The rover's electronics sit in a sheet-metal hull whose floor is a removable flat cover. I need the seal between them, two a year. It meets rain, wet grass and splashes from below, and the cover comes off for service.

Datum is the hull's centre. The hull's flat rim runs from y = 103 to 121 on both sides, and from x = 335 to 353 at both ends. At the four corners its flanges don't quite meet, and sealant closes the gaps flush with the rim. The cover is 714 x 252 mm.

M4 screws pass through at x = ±65, ±195 and ±325 on y = ±112, and at y = ±55 on x = ±344. Round each screw stands a spacer, 8 mm across and 2 mm high, which sets the gap between rim and cover. The 16 spacers mustn't fall out when the cover is taken down. The seal is glued to the cover and comes down with it.

The gap is fixed at 2 mm, so the seal has to be thicker than that and soft enough not to bow the cover between screws 130 mm apart. Closed-cell foam of 3 mm is squeezed by a third, and doesn't soak up water as open foam would.

It is one closed frame, 710 x 246 mm outside and 670 x 206 mm inside, so there is no joint to leak. The 20 mm strip covers the whole flat rim and stays inside the cover's edge.

The 16 holes are 7.6 mm across for spacers of 8 mm. The foam grips each spacer and keeps it when the cover comes down. Beside the holes at least 5.2 mm of foam remains toward the inside, so the seal isn't broken there.

It is cut by laser from sheet. For two a year a cutting die or a moulded seal would never pay.

The part in CadQuery (millimetres):

```python
"""Floor gasket."""

import cadquery as cq

HULL_L = 714
HULL_W = 250
SEAM_IN = 13
SEAM_X, SEAM_Y = HULL_L / 2 - SEAM_IN, HULL_W / 2 - SEAM_IN
FLOOR_SEAM_X = (-325, -195, -65, 65, 195, 325)
FLOOR_SEAM_Y = (-55, 55)
GASKET_T, GASKET_GAP, GASKET_OUT, GASKET_IN = 3, 2, (710, 246), (670, 206)
GASKET_SPACER = (4.3, 8, GASKET_GAP)  # the covers' screws clamp these, so the foam is squeezed by a third
SIDES = (-1, 1)
FLOOR_SEAM = [(x, s * SEAM_Y) for x in FLOOR_SEAM_X for s in SIDES] + [(s * SEAM_X, y) for y in FLOOR_SEAM_Y for s in SIDES]

opening = cq.Workplane("XY").rect(*GASKET_IN).extrude(GASKET_T).edges("|Z").fillet(4)

gasket = (
    cq.Workplane("XY")
    .rect(*GASKET_OUT)
    .extrude(GASKET_T)
    .edges("|Z")
    .fillet(4)
    .cut(opening)
    .pushPoints(FLOOR_SEAM)
    .circle(GASKET_SPACER[1] / 2 - 0.2)  # holds its spacer captive
    .cutBlind(GASKET_T)
)

result = gasket
```
